Each clamp of a ten-clamp gripper has a carriage with two upright posts. The rear post is closely guided and places the carriage. You design the sliding guide for the front post, which must only keep it from wandering along the row. Across the row, welding errors must not jam it: leave 6 mm.

The post is a 130 mm square tube with 10 mm corner radii, painted steel. Take the middle of its inner face as datum. The guide bolts to a level steel shelf with two M12 threads, 50 mm either side of the datum and 29 mm behind the face. Two cheeks, 175.5 mm apart, stand either side. The post may sit up to 4 mm off its place along the row.

Side load is 1.2 kN at most. There is carbon dust and no grease. Forty a year.

A closed ring would fight the rear guide, so this is a fork, open to the outside. Its gap is 133 mm, 1.5 mm more than the post on each side. Its floor lies 6 mm behind the post's inner face, which gives the float that was asked for.

The post can stand 4 mm off along the row. The two screw holes are therefore slots, 13.5 mm wide with 8 mm between end centres, and the fitter sets the fork to the post. The guide is 165.5 mm wide, so 1 mm still remains to a cheek when it is shifted by 4 mm.

The side load acts along the slots, so only the screws' grip holds the fork where it was set. The 18 mm head of an M12 cap screw overlaps a slot by just 2.25 mm on each side, on about 38 mm² of bronze; a usual preload of 40 kN would press there with about 1050 MPa, and the head would sink in. Each head therefore stands on a hardened steel washer, 24 mm across and 2.5 mm thick, which bears on about 200 mm² and brings that down to 200 MPa. Under it an M12 x 35 screw would reach only 7.5 mm into the 12 mm shelf, so the screws are M12 x 40, which use its whole thread.

Lightly loaded phosphor bronze can run dry. The legs reach 70 mm along the post and are 25 mm thick, so 1.2 kN presses with about 0.8 MPa. The inner corners have a 9 mm radius, inside the post's 10.

At forty a year it is milled from a block. Slots, fork and outline come from one side, then the back is faced.

The model, in build123d:

```python
"""Post guide. Bronze fork in which the front post slides."""

from build123d import *

END_PLAY = 1.25
CROSS_FLANGE = (80, 8)
ARM_T, OUTER_GAP = 18, 230
INNER_GAP = OUTER_GAP - 2 * (ARM_T + CROSS_FLANGE[1] + END_PLAY)
POST = 130
POST_R = 10
GUIDE_T = 25
GUIDE_BACK = 48
GUIDE_LEG = 70
GUIDE_PLAY, GUIDE_FLOAT, GUIDE_SET = 1.5, 6, 4
GUIDE_HOLE_D = 13.5
GUIDE_SCREWS = [(-50, -29), (50, -29)]  # M12 x 40, each on a hardened washer 24 x 2.5
UP = (0, 0, 1)


def outline(corners, origin=(0, 0)):
    """A flat outline through corners (x, y) or (x, y, radius), counted from origin."""
    spots = [(c[0] - origin[0], c[1] - origin[1]) for c in corners]
    with BuildSketch() as shape:
        Polygon(*spots, align=None)
        for spot, corner in zip(spots, corners):
            if len(corner) > 2:
                fillet(shape.vertices().sort_by_distance((*spot, 0))[0], corner[2])
    return shape.sketch


GUIDE_X, GUIDE_FORK = INNER_GAP / 2 - GUIDE_SET - 1, POST / 2 + GUIDE_PLAY

x, fork = GUIDE_X, GUIDE_FORK
with BuildPart() as guide:
    extrude(outline([(-x, -GUIDE_BACK, 6), (x, -GUIDE_BACK, 6), (x, GUIDE_LEG, 2), (fork, GUIDE_LEG, 2), (fork, -GUIDE_FLOAT, POST_R - 1),
                     (-fork, -GUIDE_FLOAT, POST_R - 1), (-fork, GUIDE_LEG, 2), (-x, GUIDE_LEG, 2)]), GUIDE_T, dir=UP)
    with BuildSketch():
        with Locations(*GUIDE_SCREWS):
            SlotCenterToCenter(2 * GUIDE_SET, GUIDE_HOLE_D)
    extrude(amount=GUIDE_T, mode=Mode.SUBTRACT)

result = guide.part
```
